- Takes torque from a sealed gearmotor's coupling out to a flooded crawler wheel, through the seals.
- Datum: z = 0 at the shaft's outer end, on the seat inside the wheel hub; inboard is negative.
- Wheel hub: socket 12.7 diameter; a 1/4-20 x 12.7 screw through a 4 mm wall pulls it on. A 3.18 x 28.6 dowel at z −15.7 drives it through a slot.
- Two rotary seals for a 12.7 shaft: z −27.6 to −18.0.
- Fixed thrust washer, 13 x 28: inboard face at z −30.6. It must stop the wheel from being pulled off.
- Coupling: bore 12.7, outer face at z −32.3, 1/4-20 set screw 5.5 mm inside.
- Room inboard of the washer: 46 diameter.
- Loads: 5 N m peak; sea thrust 63 N inward; 64 rpm at most.
- Sea water at 5 bar outboard, dry inboard. 120 a year.

Seal lips and sea water meet on this shaft, so it is 316 stainless, turned, and ground where the seals run. The land is 12.67 mm and plunge ground, which leaves no spiral to pump water past the lips. Its outer end tapers over 2 mm to lead the seals on. On their way the lips cross the dowel's hole, whose edge would cut them and let the sea in, so they must go on over a thin fitting sleeve that covers the hole; the dowel follows after.

A 24 x 1.5 mm collar sits with its outer face at z −30.8, 0.2 mm behind the thrust washer. A pull on the wheel therefore ends in the washer and not in the coupling, which butts against the collar's other face.

The inboard shank is 10 mm long and has a flat for the set screw. The outer end is tapped 11 mm deep, in a flat-bottomed hole of 13.2 mm. That leaves 0.9 mm of metal before the dowel's 3.2 mm cross hole.

At 5 N m the dowel presses on the shaft with at most 6T/(dD²) = 30/(0.00318 × 0.01267²) = 59 MPa, which 316 carries.

CAD program (build123d, mm):

```python
"""Adapter shaft. Its collar lies behind the fixed thrust washer, so a pull on the wheel goes into the washer and not through the coupling. The seals' land is plunge ground."""

import math
from build123d import *

UNC_QUARTER = (6.35, 25.4 / 20, 5.1)  # 1/4-20 UNC
EDGE = 0.5  # broken edges and lead-ins
GEAR_AT = 167.5  # station of the gearmotor's mounting face; a station is a distance from the vehicle's middle plane along the axle
GEAR_SHOULDER_Z = 8.4
FACE_AT, WHEEL_WALL = 244, 4  # station of the wheel's face, and the wall under its screw
ADAPTER_AT = FACE_AT - WHEEL_WALL
COUPLING_L = 31.8
SET_IN = 5.5
COUPLING_AT = GEAR_AT + GEAR_SHOULDER_Z
SHANK_D, SHANK_L, SHANK_FLAT, SHANK_FLAT_L, ADAPTER_THREAD = 12.67, 10, 5.5, 7, 11
STOP_D, STOP_T = 24, 1.5  # the collar that keeps the wheel on
STOP_AT = COUPLING_AT + COUPLING_L + STOP_T  # station of its outer face
DOWEL_Z = -15.7
DOWEL_HOLE = 3.2
UP, DOWN = (Align.CENTER, Align.CENTER, Align.MIN), (Align.CENTER, Align.CENTER, Align.MAX)


def polar(radius, angle):
    return radius * math.cos(math.radians(angle)), radius * math.sin(math.radians(angle))


def radial(angle, radius, z=0):
    """A plane on a round piece's side, looking outward."""
    return Plane((*polar(radius, angle), z), x_dir=(0, 0, 1), z_dir=(*polar(1, angle), 0))


def half_section(points):
    """Half section of a turned piece, from (diameter, z) points."""
    with BuildSketch(Plane.XZ) as section:
        Polygon(*[(d / 2, z) for d, z in points], align=None)
    return section.sketch


def drill_depth(thread, depth):
    return round(depth + 1.7 * thread[1], 1)


def tapped_hole(thread, depth):
    """The room of a blind tapped hole, from z = 0 down."""
    with BuildPart() as hole:
        Cylinder(thread[0] / 2, depth, align=DOWN)
        Cylinder(thread[2] / 2, drill_depth(thread, depth), align=DOWN)
    return hole.part


STOP_Z = STOP_AT - ADAPTER_AT
SHANK_FROM = STOP_Z - STOP_T
ADAPTER_END = SHANK_FROM - SHANK_L
ADAPTER_LAND = [(SHANK_D - 1.6, 0), (SHANK_D, -2), (SHANK_D, STOP_Z), (STOP_D, STOP_Z)]
ADAPTER_SHANK = [(SHANK_D - 2 * EDGE, ADAPTER_END), (SHANK_D, ADAPTER_END + EDGE), (SHANK_D, SHANK_FROM), (STOP_D, SHANK_FROM)]

with BuildPart() as shaft:
    revolve(half_section([(0, 0), *ADAPTER_LAND, *ADAPTER_SHANK[::-1], (0, ADAPTER_END)]))
    add(tapped_hole(UNC_QUARTER, ADAPTER_THREAD), mode=Mode.SUBTRACT)
    with Locations(radial(90, 0, DOWEL_Z)):
        Hole(DOWEL_HOLE / 2)
    with Locations(radial(90, SHANK_FLAT, SHANK_FROM - SET_IN)):
        Box(SHANK_FLAT_L, SHANK_D, SHANK_D, align=UP, mode=Mode.SUBTRACT)  # seat of the set screw

result = shaft.part
```
